Three plastic pieces on one axis have to turn together in a toy's gearbox, and this shaft joins them. Measured from the blind floor of the cam's bore, the cam reaches to 10.2 mm, the output gear lies from 8.7 to 21.1 and the crank from 19.6 to 29.6, where a link passes 0.3 mm beyond; their hubs are 5.8 mm across and run in bearings centred at 6.9 and 25.2 mm. The shaft turns at 140 rpm and carries up to 0.13 N m, with 95 N sideways on the cam at 0.4 mm, the most that the cam bears when a child pulls the toy's legs, and 100,000 are made a year.

The shaft must drive three hubs without slip and leave them enough wall inside 5.8 mm. Hexagon bar does that as it comes: no flats to mill, no pins. I take 3.5 mm across flats, which is 4.04 over the corners and leaves 0.88 mm of plastic there. A 4 mm bar would leave under 0.6.

Strength is no problem. The torque gives 130 × 5.3 / 3.5³ = 16 MPa in shear. The side load, 6.5 mm outside its bearing, gives 95 × 6.5 / 4.47 = 138 MPa in bending at a corner even if the hub carries nothing, and the cold-drawn bar bears about three times that.

It is cut 29.4 mm long, so that it bottoms in the cam and stays 0.2 mm below the crank's outer face, clear of the link. Both ends are chamfered at 45° to find their way into the tight bores. Free-cutting steel suits the lathe that parts and chamfers it.

The part in CadQuery (millimetres):

```python
"""Crankshaft. It bottoms in the cam; both ends are chamfered. The floor of the cam's bore lies at z = -12.6, and the crank is toward +z."""

import math

import cadquery as cq

HEX = 3.5
AXLE_CHAMFER = 0.3
CRANK_Z = 13.6
PLATE = 3.4
RUN = 0.2
CAM_FACE = -9.9
CAM_T = 3.6
CAM_FLOOR = 0.9

low, high, r = CAM_FACE - CAM_T + CAM_FLOOR, CRANK_Z + PLATE - RUN, HEX / 2 - AXLE_CHAMFER
envelope = (
    cq.Workplane("XZ")
    .polyline([(0, low), (r, low), (r + 1, low + 1), (r + 1, high - 1), (r, high), (0, high)])
    .close()
    .revolve(360, (0, 0), (0, 1))
)
bar = (
    cq.Workplane("XY")
    .workplane(offset=low)
    .polygon(6, HEX / math.cos(math.pi / 6))
    .extrude(high - low)
    .intersect(envelope)
)

result = bar
```
